- Guides a 14 kg battery, 546 x 204 x 76, that slides in and out along x. Datum: the robot's middle, the battery's centreline (y 0), and the frame's seat (z 0).
- Frame: M4 threads at x ±315, y ±80; the tips of M6 screws come level with the seat at x ±250, y 75, and can stand a few tenths above it. The tray passes wall openings 214 wide and 88 high.
- Connector: M5 threads in the frame at x -285, y ±60.
- Lever outside both side walls, pivoting at x 275, z 24. On the +y side, from that pivot, with angles from +x upward: a stop pin at radius 22, 150 degrees, and a 5 mm lock pin at radius 30, at 46, 10 and -16 degrees.
- Lead clamp on the +y side: M5 at x -300 and -270, z 40.
- Dust, no water jets.
- One per robot, 400 a year.

A plain channel does the guiding: 3 mm S235, laser-cut, with two bends, then zinc plated so that the battery slides on a clean face.

The openings allow 214 mm. The channel is 212 outside and 206 inside, which leaves the battery 1 mm a side. It is 658 mm long, so the frame screws at x ±315 keep 14 mm of sheet beyond them. These screws are countersunk, since the battery passes over the two at x 315. Two 8 mm holes clear the screw tips.

The walls are 55 mm high. The upper lock hole, at z 46, needs that much. Lever pivots and stop are standoffs clinched into 7.1 mm holes, so nothing has to be welded. The three lock holes are 5.3 for the 5 mm pin, and hold the lever connected, disconnected and lowered.

The model, in build123d:

```python
"""Battery tray, drawn where it stands in the robot: the battery's centreline is at y -250, and the frame's seat at z 190."""

from math import cos, radians, sin
from build123d import *

SHELF_TOP = 190
PIVOT_Y = -270
BUFFER_X = 250
BUFFER_ARM = 95
BATTERY_Y = -250
TRAY_T, TRAY_X, TRAY_W, TRAY_TOP = 3, 329, 212, 245
TRAY_SCREWS = [(x, BATTERY_Y + y) for x in (-315, 315) for y in (-80, 80)]
LEVER_X = 275
LEVER_Z = 214
LEVER_LEAN = 18
LEVER_OFF, LEVER_SWING = 2 * LEVER_LEAN, 62                # disconnected but held; lowered, so that the battery pulls out
LOCK_R, LOCK_ANGLE, GUIDE_R, GUIDE_ANGLE = 30, 46, 22, 150
CONNECTOR_X = -285
PLUG_SCREWS = [(CONNECTOR_X, BATTERY_Y + y) for y in (-60, 60)]
LEAD_CLAMP_SCREWS = [(CONNECTOR_X + x, 230) for x in (-15, 15)]
CLEAR = {3: 3.4, 4: 4.5, 5: 5.5, 6: 6.6, 8: 9, 10: 11, 12: 13.5, 14: 15.5}       # ISO 273, medium
TIP_HOLE = 8
STANDOFF_HOLE = {3: 4.2, 5: 7.1}
Y = Vector(0, 1, 0)
Z = Vector(0, 0, 1)
CUT = Mode.SUBTRACT
BASE = (Align.CENTER, Align.CENTER, Align.MIN)
SIDES = (1, -1)


def at_x(x):
    """Sketch plane (y, z) that extrudes toward +x."""
    return Plane.YZ.offset(x)


def facing(origin, way, across=None):
    """A place whose z axis points along way."""
    return Location(Plane(origin, x_dir=across, z_dir=way))


def polar(radius, angle):
    return radius * cos(radians(angle)), radius * sin(radians(angle))


def outline(points, plane=Plane.XY):
    """A closed sketch through points (u, v); a third number rounds that corner."""
    with BuildSketch() as sketch:
        Polygon(*[p[:2] for p in points], align=None)
        for u, v, radius in (p for p in points if len(p) > 2):
            fillet(sketch.vertices().sort_by_distance((u, v, 0))[0], radius)
    face = sketch.face()
    return plane * (face if face.normal_at().Z > 0 else -face)


def folded(points, thickness, plane=Plane.XY):
    """Section of a bent sheet that lies to the left of a line through points. The inside radius is one thickness, or a point's third number."""
    line = [Vector(p[:2]) for p in points]
    ways = [(b - a).normalized() for a, b in zip(line, line[1:])]
    near, far = [], []
    for point, spot, before, after in zip(points, line, ways[:1] + ways, ways + ways[-1:]):
        across = Z.cross(before + after) * (thickness / (1 + before.dot(after)))
        turn, radius = before.cross(after).Z, point[2] if len(point) > 2 else thickness
        radii = [(), ()] if abs(turn) < 1e-9 else [(radius + thickness,), (radius,)][::1 if turn > 0 else -1]
        near.append((spot.X, spot.Y, *radii[0]))
        far.append((spot.X + across.X, spot.Y + across.Y, *radii[1]))
    return outline(near + far[::-1], plane)


def pegs(starts, way, diameter, length, mode=Mode.ADD):
    """Adds a cylinder along way at each start."""
    with Locations(*[facing(start, way) for start in starts]):
        Cylinder(diameter / 2, length, align=BASE, mode=mode)


def holes(mouths, way, diameter, depth):
    pegs(mouths, way, diameter, depth, CUT)


def countersunk(mouths, way, thread, depth):
    """Clearance holes for ISO 10642 screws."""
    with Locations(*[facing(mouth, -way) for mouth in mouths]):
        CounterSinkHole(CLEAR[thread] / 2, 1.12 * thread, depth, 90)


BUFFERS_Y = (PIVOT_Y - BUFFER_ARM, PIVOT_Y + BUFFER_ARM)
BATTERY_Z = SHELF_TOP + TRAY_T


def from_lever(radius, angle, y):
    return Vector(LEVER_X + polar(radius, angle)[0], BATTERY_Y + y, LEVER_Z + polar(radius, angle)[1])


a, b = BATTERY_Y - TRAY_W / 2, BATTERY_Y + TRAY_W / 2
with BuildPart() as tray:
    extrude(folded([(a, TRAY_TOP), (a, SHELF_TOP), (b, SHELF_TOP), (b, TRAY_TOP)], TRAY_T, at_x(0)), TRAY_X, both=True)
    countersunk([(*p, BATTERY_Z) for p in TRAY_SCREWS], -Z, 4, TRAY_T)
    holes([(*p, SHELF_TOP) for p in PLUG_SCREWS], Z, CLEAR[5], TRAY_T)
    holes([(s * BUFFER_X, BUFFERS_Y[1], SHELF_TOP) for s in SIDES], Z, TIP_HOLE, TRAY_T)
    holes([from_lever(0, 0, -TRAY_W / 2)], Y, STANDOFF_HOLE[5], TRAY_W)
    holes([from_lever(GUIDE_R, GUIDE_ANGLE, TRAY_W / 2)], -Y, STANDOFF_HOLE[5], TRAY_T)
    holes([from_lever(LOCK_R, LOCK_ANGLE - turn, TRAY_W / 2) for turn in (0, LEVER_OFF, LEVER_SWING)], -Y, 5.3, TRAY_T)
    holes([(x, b, z) for x, z in LEAD_CLAMP_SCREWS], -Y, CLEAR[5], TRAY_T)

result = tray.part
```
